Two bent tubes make a heavy frame turn with the gear above it. Each tube, 40 mm across with 4 mm walls, needs a bolted foot at both ends; one part should serve all four places.

With the tube's axis as datum, both the gear's underside and the frame's wall offer two M10 threads at ±40 mm. Screws are M10 × 25, with 16 mm heads, put in from the tube's side. The tube will be cut to suit your part.

Running loads are small. The worst case is an emergency stop, estimated at 700 N sideways, along the line of the screws, at the frame's end of the tube. That point is 530 mm below the gear joint and 610 mm further out. Count on 480 a year.

The gear joint has the worst of it. If it takes the whole stop alone, it is tipped with 700 × 0.53 = 371 N m and twisted with 700 × 0.61 = 427 N m.

I laser-cut a plate of S235, 110 by 56 mm and 10 mm thick. Tipping about its short edge, the far screw pulls 3.8 kN and the edge presses with 4.4 kN. The edge is 35 mm from the tube's wall, so the plate bends there with at most 154 N m: on 56 × 10² / 6 = 933 mm³ that gives 165 MPa. A 6 mm plate would reach 458 MPa, far over yield.

The twist puts 427 / 0.08 = 5.3 kN across each screw at most, about 90 MPa in an M10.

Between screw head and tube 12 mm remain for the weld and for the head to sit flat. The screw holes are 11 mm, and there is a third one in the middle. The corners are rounded to 12 mm.

The model, in CadQuery:

```python
"""Arm flange."""

import cadquery as cq

DRIVER_FLANGE_T = 10
DRIVER_SCREWS = (-40, 40)

result = (
    cq.Workplane("XY")
    .rect(56, 110)
    .extrude(DRIVER_FLANGE_T)
    .edges("|Z")
    .fillet(12)
    .faces(">Z")
    .workplane(origin=(0, 0, DRIVER_FLANGE_T))
    .pushPoints([(0, y) for y in (*DRIVER_SCREWS, 0)])
    .hole(11)
)
```
